Between a blackened steel grinding head and the wooden posts that carry it in its case goes a soft layer, which must spare the finish and stand oil left on the head. The head's body is a cylinder 148 mm across and 49 mm long; two posts, 38 x 28 mm in plan, meet it 30° to either side of straight below, with flat tops cut 4 mm away from its surface and sloped to follow its axis. The head weighs 18 kg at most, so each place bears up to 18 x 9.81 / (2 x cos 30°) = 102 N, plus some push from the shut lid. Two go into every case, 200 a year.

Oil stays on a head that runs on oil mist, so I take nitrile rubber, which oil does not swell much. The 4 mm gap sets the sheet thickness.

The pad is a flat rectangle of 36 x 30 mm. It nearly fills the post's sloping top, which gives the glue a full face, and its 36 mm length stays within the 49 mm of the body.

It needs no hollow for the cylinder. At its edges, 15 mm from the middle, the steel has fallen away by only 15² / (2 x 74) = 1.5 mm, and the rubber gives in the middle until it carries the 102 N. A moulded saddle would need a tool for 200 pieces a year, while flat pads are cut from sheet.

The model, in FreeCAD:

```python
"""Cradle pad."""

import FreeCAD as App
import Part
from FreeCAD import Vector

PAD_T = 4
CRADLE_PAD = (36, 30, PAD_T)


def make_block(size):
    length, width, height = size
    return Part.makeBox(length, width, height, Vector(-length / 2, -width / 2, 0))


cradle_pad = make_block(CRADLE_PAD)

result = cradle_pad
Part.show(result)
```
